The member that carries a drone's rotor out from the hub joins two clamps with 28.1 mm round bores. Measure along its axis from the arm's hinge:

- The inner clamp's mouth is at 69 mm, and its bore ends at 22 mm.
- The outer clamp's mouth is at 392 mm, and its bore ends at 428 mm.
- Each clamp has an M2 set screw on top, at 36 and 414 mm. The screws must hold the two clamps at the same angle about the axis.

The rotor stands at 469 mm. It lifts with 50 N, and a hard landing can push down there with 100 N. Tip movement under full lift should stay under 2 mm. Two 3.2 mm power leads and a 2 mm signal lead run inside. Keep it light. It is used outdoors, and 1,200 are needed a year.

The bores call for a 28 mm round outside, and the leads for a hollow part, so this is standard 6061 tube, sawn to 406 mm to fill both bores.

The wall is the main choice. At 1.5 mm the tube weighs 137 g. The worst bending is at the inner clamp's mouth, 400 mm from the rotor. Lift gives 20 N m over a section modulus of 785 mm³, or 25 MPa, and a hard landing 51 MPa. Both are far below the alloy's yield, so stiffness decides. The free length bends 50 x 400³ / (3 x 69,000 x 11,000) = 1.4 mm at the rotor.

A 2.2 mm hole goes through both walls, 14 mm from each end, for the set screws. The two holes are drilled in one jig, because their alignment keeps the rotor upright to the hinge. They lie inside the clamps, away from the point of greatest bending. Anodising protects the surface.

The part in CadQuery (millimetres):

```python
"""Arm tube, along +x with z up. The origin is the middle of its inner end, 22 mm out from the hinge."""

import cadquery as cq

tube_d = 28
tube_wall = 1.5
locator_back = 14
locator_hole = 2.2
socket_mouth = 69
socket_bore = 47
mount_mouth = -77
mount_bore = 36
arm_len = 469  # pivot to rotor axis
tube_from = socket_mouth - socket_bore
tube_len = arm_len + mount_mouth + mount_bore - tube_from

tube = (
    cq.Workplane("YZ")
    .circle(tube_d / 2)
    .circle(tube_d / 2 - tube_wall)
    .extrude(tube_len)
)
locators = (
    cq.Workplane("XY")
    .pushPoints([(locator_back, 0), (tube_len - locator_back, 0)])
    .circle(locator_hole / 2)
    .extrude(tube_d / 2 + 1, both=True)
)

result = tube.cut(locators)
```
